On the deck of a wafer robot, one part links the 450 kPa air supply to the 271 kPa line of a balancing cylinder, tight to 600 kPa. Seen from the front, the deck has a 14 mm hole for the M5 inlet fitting 19 mm right of the part's middle and a 5 mm exhaust hole 19 mm left and 5.6 mm behind, with room for 36 mm left and 31.5 mm right. Two M4x16 screws hold the part from below through the 8 mm deck, one 9.5 mm left and 7.5 mm in front of its middle, the other 9.5 mm right and 7.5 mm behind. It takes a pressure and a relief cartridge, 15 mm across flats, each in an M12x1 thread 8 mm deep, then 11 mm bore to 13 mm and 6 mm bore to 25 mm, with supply or exhaust at the 11 mm bore and balance air at the 6 mm one; M5 ports serve a 16 mm wide supply switch and, on the balance line, a switch, a gauge and a hose leaving forward. Yearly need: 100.

One block milled from 6061-T6 replaces a chain of tees and hoses, each of which could leak. Inlet and cartridges stand at 19 mm pitch. The cartridges' hexagons are 17.3 mm over their corners, so 1.7 mm stays between them.

Two levels keep the pressures apart. The supply gallery, 3.3 mm wide, runs 20 mm above the deck and meets the 11 mm bore of the pressure cartridge. The balance passage, 4.2 mm wide, runs at 7 mm through both 6 mm bores to the gauge port, with two ports to the front. A 3 mm hole leads the relief air down to the exhaust.

The cartridges set the height: at 30 mm, 2.2 mm remain under the drill's point. Pressure hardly matters, as 0.6 MPa x 12 / (2 x 6) gives 0.6 MPa in the 6 mm side walls. The gallery's plug is a flush M4 screw, since only 2 mm are free at that end.

The part in OpenSCAD (millimetres):

```openscad
// Air manifold.

$fn = 96;
eps = 0.01;

// rotations that turn +z to each way
UP = [0, 0, 0];
DOWN = [180, 0, 0];
RIGHT = [0, 90, 0];
LEFT = [0, -90, 0];
BACK = [-90, 0, 0];

PITCH = [[2, 0.4], [3, 0.5], [4, 0.7], [5, 0.8], [8, 1.25]];
PORT_M = 5;
PLUG_M = 4;
DECK_T = 8;
MANIFOLD_L = 59;
MANIFOLD_W = 24;
MANIFOLD_H = 30;
VALVE_PITCH = 19;
SUPPLY_H = 20;
BALANCE_H = 7;
EXHAUST_Y = 5.6;
EXHAUST_D = 3;
MANIFOLD_SPAN = 15;
FITTING_DEPTH = 6;
PLUG_DEPTH = 5.5;
CAVITY = [[12, 8], [11, 13], [6, 25]];  // diameter, depth
OUTLET_AT = [-VALVE_PITCH, -MANIFOLD_W / 2, BALANCE_H];
BALANCE_SWITCH_AT = [0, -MANIFOLD_W / 2, BALANCE_H];
GAUGE_AT = [-MANIFOLD_L / 2, 0, BALANCE_H];
GALLERY_AT = [MANIFOLD_L / 2, 0, SUPPLY_H];
EXHAUST_AT = [-VALVE_PITCH, EXHAUST_Y, 0];

MANIFOLD_SCREW_M = 4;
MANIFOLD_SCREW_L = 16;

gallery = PLUG_M - lookup(PLUG_M, PITCH);
passage = PORT_M - lookup(PORT_M, PITCH);
end = MANIFOLD_L / 2;

function reaming_drill(d) = floor(10 * d - 0.99) / 10;

module bore(d, depth, start, way) {
    translate(start) rotate(way)
        translate([0, 0, -eps]) cylinder(d = d, h = depth + eps);
}

// A blind hole that ends in the drill's point.
module drill(d, depth, start, way) {
    translate(start) rotate(way)
        rotate_extrude()
            polygon([[0, -eps], [d / 2, -eps], [d / 2, depth], [0, depth + 0.3 * d]]);
}

// A blind tapped hole for a screw that goes in by reach.
module thread(m, reach, start, way) {
    pitch = lookup(m, PITCH);
    depth = ceil(2 * (reach + 1.5 * pitch)) / 2;
    bore(m, depth, start, way);
    drill(m - pitch, depth + 2 * pitch, start, way);
}

// A blind reamed hole, with the drill's end below it.
module reamed(d, depth, start, way) {
    bore(d, depth, start, way);
    drill(reaming_drill(d), depth + 1, start, way);
}

difference() {
    translate([-MANIFOLD_L / 2, -MANIFOLD_W / 2, 0])
        cube([MANIFOLD_L, MANIFOLD_W, MANIFOLD_H]);

    // descent regulator, pressure regulator
    for (x = [-VALVE_PITCH, 0]) {
        bore(CAVITY[0][0], CAVITY[0][1], [x, 0, MANIFOLD_H], DOWN);
        bore(CAVITY[1][0], CAVITY[1][1], [x, 0, MANIFOLD_H], DOWN);
        reamed(CAVITY[2][0], CAVITY[2][1], [x, 0, MANIFOLD_H], DOWN);
    }

    // inlet below, low-air switch above, both M5
    bore(passage, MANIFOLD_H, [VALVE_PITCH, 0, 0], UP);
    bore(PORT_M, FITTING_DEPTH, [VALVE_PITCH, 0, 0], UP);
    bore(PORT_M, FITTING_DEPTH, [VALVE_PITCH, 0, MANIFOLD_H], DOWN);

    // supply gallery, plugged M4 with thread sealant
    drill(gallery, end, GALLERY_AT, LEFT);
    bore(PLUG_M, PLUG_DEPTH, GALLERY_AT, LEFT);

    // balance line, M5
    for (port = [[GAUGE_AT, RIGHT, end],
                 [OUTLET_AT, BACK, MANIFOLD_W / 2],
                 [BALANCE_SWITCH_AT, BACK, MANIFOLD_W / 2]]) {
        drill(passage, port[2], port[0], port[1]);
        bore(PORT_M, FITTING_DEPTH, port[0], port[1]);
    }

    drill(EXHAUST_D, SUPPLY_H, EXHAUST_AT, UP);

    // screws from below, through the deck
    for (s = [-1, 1])
        thread(MANIFOLD_SCREW_M, MANIFOLD_SCREW_L - DECK_T,
               [s * VALVE_PITCH / 2, s * MANIFOLD_SPAN / 2, 0], UP);
}
```
